This piece holds down the upright servo in a walking robot's hip and ties it to the top plate. Origin on the servo's shaft, z up, mm.

Servo: case x −16.7 to 6.1, y ±6, top at z = 11.5. Its lugs' upper faces are at z = 8.5, 2 thick, with 2 mm holes at x = −19.1 and 8.5; that spacing varies by ±0.2. A collar of 11.6 round the shaft rises to 15.4. Stall torque is 0.3 N m, and the case reaches 65 °C.

Two M2 screws come up at (−5.3, ±8.2), tips at z = 15.8, and pull 60 N each.

Top plate: underside z = 11.5, 3 thick, its edge at x = −16.7. 2 × 6 screws enter from above at (−19, ±8.2). Over each, the plate has a pocket 5 long and 1.6 deep, from |y| = 6 outward.

The leg's yoke turns above z = 16.3, and its frame passes 13.5 in front of the shaft. 120 a year.

At 65 °C PLA would creep under the clamp screws, so this is solid ABS. It is printed flat, with support under the lips.

A frame 3 mm thick lies on the lugs. Its window leaves 0.15 mm round the case, except at two 5 mm lands that bear on the flanks without play. The front corners are rounded to 4.5 mm and reach 13.0 mm from the shaft, inside the yoke's 13.5.

The torque goes through 2 mm dowels in the lug holes: 0.3 N m / 27.6 mm = 11 N each. The seat near the shaft is round. The far one is a slot 2.5 mm long, which takes up the varying lug spacing but still holds across the case.

The nuts sit in two saddles with lips 1.5 mm over the case. Their pull goes into the servo, and the 4.1 mm rails are spared. At the rear, two pads 1.6 mm high sit in the plate's pockets. They locate the plate and give its screws 4.6 mm of thread.

The part in build123d (millimetres):

```python
"""Hip top."""

import math
from build123d import *

FIT, LEAD_IN, RELIEF_D = 0.1, 0.4, 1  # play a side round the nuts, chamfer, corner relief
CLEAR_D = 2.2
PILOT_D = 1.7
NUT_AF = 4
PIN_LEAD_IN = 0.3
CASE_L, CASE_W, CASE_X = 22.8, 12, -5.3
CASE_TOP = 11.5
LUG_PITCH = 27.6
LUG_TOP = 8.5
LUG_T = 2
LUG_HOLES = (CASE_X - LUG_PITCH / 2, CASE_X + LUG_PITCH / 2)
COLLAR_D = 11.6
POCKET_PLAY = 0.15
LAND_L = 5  # lands in the window bear on the case without play, so that the frame neither rocks nor twists under its screws
DOWEL_L = 4
DOWEL_HOLE_D = 2.1
DOWEL_SLOT_L = 2.5  # the seat far from the shaft is a slot along the case; the bridge goes on with the epoxy wet, so that the lug places its dowel
HALF_L, HALF_W, HALF_CORNER_R = 32, 20.5, 4.5
CLAMP_Y = 8.2
NUT_SEAT, SADDLE_L, SADDLE_H, SADDLE_LIP = 13.2, 7, 3.2, 1.5  # each nut's saddle has a lip that bears on the servo's top
NUT_RELIEF = 0.3  # the seat falls away outside the screw, so that the nut presses close beside the lip and twists the rail less
TOP_SCREW_X = -19
TOP_PAD = (4.6, 4.1, 1.6)  # deepens a top screw's thread and locates the top plate
BOTH = (1, -1)
UPWARD = (Align.CENTER, Align.CENTER, Align.MIN)


def outline(points, mode=Mode.ADD):
    """A polygon in the open sketch, whichever way round its points run."""
    area = sum(a[0] * b[1] - a[1] * b[0] for a, b in zip(points, points[1:] + points[:1]))
    return Polygon(*(points if area > 0 else points[::-1]), align=None, mode=mode)


def flipped(points, x=1, y=1):
    return [(x * a, y * b) for a, b in points]


def mortise(x, y, length, width):
    """A square-cornered opening in the open sketch, with a relief at each corner."""
    with Locations((x, y)):
        Rectangle(length, width, mode=Mode.SUBTRACT)
        with GridLocations(length - RELIEF_D / 2, width - RELIEF_D / 2, 2, 2):
            Circle(RELIEF_D / 2, mode=Mode.SUBTRACT)


def lands(foot, mouth):
    """In the open part: a land on each flank of the case beside the clamp screws, with a lead-in at the mouth."""
    flank, wall = CASE_W / 2, CASE_W / 2 + POCKET_PLAY
    with BuildSketch(Plane.YZ.offset(CASE_X)) as section:
        for side in BOTH:
            outline(flipped([(wall, foot), (flank, foot), (flank, mouth + math.copysign(2 * POCKET_PLAY, foot - mouth)), (wall, mouth)], x=side))
    extrude(section.sketch, LAND_L / 2, both=True)


def servo_bridge():
    """The frame that lies on one servo's lugs, and is dowelled to both. Two saddles hold the nuts and lead their pull straight into the case."""
    with BuildPart() as bridge:
        with BuildSketch(Plane.XY.offset(LUG_TOP)) as plan:
            with Locations((CASE_X, 0)):
                Rectangle(HALF_L, HALF_W)
            fillet(plan.vertices().group_by(Axis.X)[-1], HALF_CORNER_R)
            mortise(CASE_X, 0, CASE_L + 2 * POCKET_PLAY, CASE_W + 2 * POCKET_PLAY)
        extrude(amount=CASE_TOP - LUG_TOP)
        with BuildSketch(Plane.XY.offset(CASE_TOP)):
            with Locations((CASE_X, 0)):
                Rectangle(SADDLE_L, HALF_W)
                Rectangle(SADDLE_L, CASE_W - 2 * SADDLE_LIP, mode=Mode.SUBTRACT)
        extrude(amount=SADDLE_H)
        chamfer(bridge.edges().group_by(Axis.Z)[-1].filter_by(Axis.Y), LEAD_IN)
        with Locations((0, 0, CASE_TOP)):
            Cylinder(COLLAR_D / 2 + 2 * POCKET_PLAY, SADDLE_H, align=UPWARD, mode=Mode.SUBTRACT)
        with BuildSketch(Plane.XY.offset(NUT_SEAT)):
            with Locations(*[Pos(CASE_X, side * CLAMP_Y) * Rot(0, 0, side * 90) for side in BOTH]):
                RegularPolygon(NUT_AF / 2 + FIT, 6, major_radius=False)
                Rectangle(NUT_AF, NUT_AF + 2 * FIT, align=(Align.MIN, Align.CENTER))
        extrude(amount=SADDLE_H, mode=Mode.SUBTRACT)
        with Locations(*[Pos(CASE_X, side * CLAMP_Y, NUT_SEAT) * Rot(0, 0, side * 90) for side in BOTH]):
            Box(NUT_AF, NUT_AF + 2 * FIT, NUT_RELIEF, align=(Align.MIN, Align.CENTER, Align.MAX), mode=Mode.SUBTRACT)
            Hole(CLEAR_D / 2)
        lands(CASE_TOP, LUG_TOP)
        far, near = LUG_HOLES
        with BuildSketch(Plane.XY.offset(LUG_TOP)):
            with Locations((far, 0)):
                SlotOverall(DOWEL_SLOT_L, DOWEL_HOLE_D)
        extrude(amount=DOWEL_L - LUG_T, mode=Mode.SUBTRACT)
        chamfer(bridge.edges(Select.LAST).group_by(Axis.Z)[0], PIN_LEAD_IN)
        with Locations(Pos(near, 0, LUG_TOP) * Rot(180, 0, 0)):
            CounterSinkHole(DOWEL_HOLE_D / 2, DOWEL_HOLE_D / 2 + PIN_LEAD_IN, DOWEL_L - LUG_T, 90)
    return bridge.part


with BuildPart() as top:
    add(servo_bridge())
    with Locations(*[(TOP_SCREW_X, side * CLAMP_Y, CASE_TOP) for side in BOTH]):
        Box(*TOP_PAD, align=UPWARD)
        Hole(PILOT_D / 2)

result = top.part
```
